- Inner half of a hollow wheel arm on a toy truck; it swings 90° by hand. 200,000 a year.
- Datum: pivot axis; u toward the wheel, v across. Heights are from the truck's middle plane.
- Outer half meets it at height 17: 2 mm pegs at u 2.9, v ±6.1; a 4 mm wide hook at u 19.8 whose barb reaches back to u 19.35, face at height 13.1; a 3.6 mm wide spring strip passing through at u −7.55 to −5.85.
- Pivot: fixed spigot, 5.8 across, to height 14.9. A pinion flange, 8 across, starts at 15.05. The axle's end, 2 across, runs in the outer half from height 19.7 to 22.5.
- Wheel gear at u 11.1: journal 3.6 across, shoulder at 14.4, teeth 15.84 across from 16.25.
- Axle case: collar radius 6.3 and two stop lugs to radius 8.6, all ending at height 13.0. Lug faces, with their draft, lie 1.29 (at height 10.55) to 1.32 (at 13.0) past the arm's centreline at each end of swing.
- Loads: 20 N on each bearing; 101 N mm against a lug.

The half is a shallow tray of moulded ABS with 1.1 mm walls. Its outline grows from 7.6 mm radius at the pivot to 9.8 mm at the wheel, which leaves about 0.8 mm round the gear's teeth.

The pivot's 6.0 mm bore is lengthened by a boss to 1.75 mm. That boss ends at height 14.9, where the pinion's flange keeps the arm on with 0.15 mm of float each way. Alone, the bore would let the arm lean by 0.2 / 1.75 = 0.11 rad, or 6.5°; the axle's end, which runs in the outer half about 7 mm further out, keeps it square. The wheel's journal runs in a 3.8 mm hole in the floor. The peg bosses fit between pinion and wheel gear, 0.3 mm clear of the teeth.

A dog 2.6 mm square stands out of the inner face and passes outside the collar. Against a lug it takes 101 / 7.6 = 13 N, about 6 MPa at its root. An opening 4 mm wide lets the spring strip through and leaves it free to flex. At the wheel's end a stepped notch leaves a lip of floor for the barb to catch.

The model, in CadQuery:

```python
"""Arm inner."""

import math
import cadquery as cq

WALL = 1.1
DRAFT = 0.6
PLAY = 0.2
GAP = 0.15  # between faces that slide
SNUG, CRUSH, CRUSH_RIB_D = 0.02, 0.2, 0.5  # on the diameter of a push fit: its hole is tight by SNUG, its ribs by CRUSH, twice a moulding's scatter
LEAD = 0.3  # lead-in chamfer
PEG_D, PEG_BOSS_D = 2.0, 3.8
ARM_PINION, WHEEL_GEAR = (0.6, 12, 0.3), (0.6, 25, -0.3)


def centres(a, b):
    return a[0] * (a[1] + b[1]) / 2


ARM_L = centres(ARM_PINION, WHEEL_GEAR)
ARM_ROOT_R, ARM_END_R = 7.6, 9.8
ARM_IN = 13.15
ARM_SEAM = 17
ARM_PEGS = [(2.9, 6.1), (2.9, -6.1)]
SPIGOT_D = 5.8
SPIGOT_END = 14.9
ARM_FLANGE = (8, 0.8)
JOURNAL_IN_D = 3.6
FINGER_W = 3.6
PAWL_R = 5.85
HOOK_X = 19.8
HOOK_W = 4
HOOK_BARB = 0.35
DRUM_R = 11
DOG_W = 2.6
DOG_R = (6.6, 9.2)
DOG_L = 2.6


def polar(r, degrees):
    return r * math.cos(math.radians(degrees)), r * math.sin(math.radians(degrees))


def turned(profile, at, way):
    """Revolves a profile of (radius, height) about the vertical through `at`; way is 1 for up, -1 for down."""
    return (
        cq.Workplane("XZ", origin=at)
        .polyline([(r, way * h) for r, h in profile])
        .close()
        .revolve(360, (0, 0, 0), (0, 1, 0))
    )


def socket(at, way, d, depth, lead=LEAD / 2):
    """A hole with a chamfered mouth."""
    return turned([(0, 0), (d / 2 + lead, 0), (d / 2, lead), (d / 2, depth), (0, depth)], at, way)


def crush_rib(at, length, lead=LEAD / 2):
    """A rib along a hole that flattens on a peg, so that it grips whatever the scatter."""
    r = CRUSH_RIB_D / 2
    return turned([(0, 0), (r, 0), (r, length - lead), (r - lead, length), (0, length)], at, 1)


def arm_seam(offset=0):
    """Looks down from the seam into the inner half."""
    return cq.Workplane(cq.Plane((0, 0, ARM_SEAM - offset), (1, 0, 0), (0, 0, -1)))


def oblong(on, us, width):
    return on.moveTo((us[0] + us[1]) / 2, 0).rect(us[1] - us[0], width)


def arm_outline(inset):
    lean = 90 + math.degrees(math.asin((ARM_END_R - ARM_ROOT_R) / ARM_L))
    root, end = (polar(r - inset, lean) for r in (ARM_ROOT_R, ARM_END_R))
    return (
        arm_seam()
        .moveTo(*root)
        .threePointArc((inset - ARM_ROOT_R, 0), (root[0], -root[1]))
        .lineTo(ARM_L + end[0], -end[1])
        .threePointArc((ARM_L + ARM_END_R - inset, 0), (ARM_L + end[0], end[1]))
        .close()
    )


def make_arm_inner():
    height = ARM_SEAM - ARM_IN
    depth = height - WALL
    floor = ARM_IN + WALL

    half = arm_outline(0).extrude(height, taper=DRAFT).faces("<Z").edges().fillet(0.6)
    half = half.cut(arm_outline(WALL).extrude(depth))

    for x, y in ARM_PEGS:
        boss = cq.Workplane("XY", origin=(x, y, floor)).circle((PEG_BOSS_D + 0.2) / 2).extrude(depth)
        half = half.union(boss).cut(socket((x, y, ARM_SEAM), -1, PEG_D - SNUG, depth))
        for k in range(4):
            u, v = polar((PEG_D - CRUSH + CRUSH_RIB_D) / 2, 90 * (k + 0.5))
            half = half.union(crush_rib((x + u, y + v, floor), depth - LEAD / 2))

    flange_seat = (
        cq.Workplane("XY", origin=(0, 0, floor))
        .circle((ARM_FLANGE[0] + PLAY) / 2)
        .extrude(SPIGOT_END - floor)
    )
    half = half.union(flange_seat)
    half = half.cut(socket((0, 0, ARM_IN), 1, SPIGOT_D + PLAY, SPIGOT_END - ARM_IN))
    half = half.cut(socket((ARM_L, 0, floor), -1, JOURNAL_IN_D + PLAY, WALL))

    # room for the finger
    spread = height * math.tan(math.radians(DRAFT))
    start, stop, width = -DRUM_R, 0.4 - PAWL_R, FINGER_W + 2 * PLAY
    finger = oblong(arm_seam(), (start, stop), width).workplane(offset=height)
    finger = oblong(finger, (start - spread, stop + spread), width + 2 * spread).loft(ruled=True)
    half = half.cut(finger)

    # a notch for the hook, which catches behind the floor
    for start, down in (HOOK_X - 0.1, height), (HOOK_X - 2 * HOOK_BARB, depth):
        notch = oblong(arm_seam(), (start, ARM_L + DRUM_R), HOOK_W + 2 * GAP).extrude(down, taper=DRAFT)
        half = half.cut(notch)

    # meets the case's lugs
    dog = oblong(arm_seam(height), DOG_R, DOG_W).extrude(DOG_L, taper=DRAFT)
    return half.union(dog)


result = make_arm_inner()
```
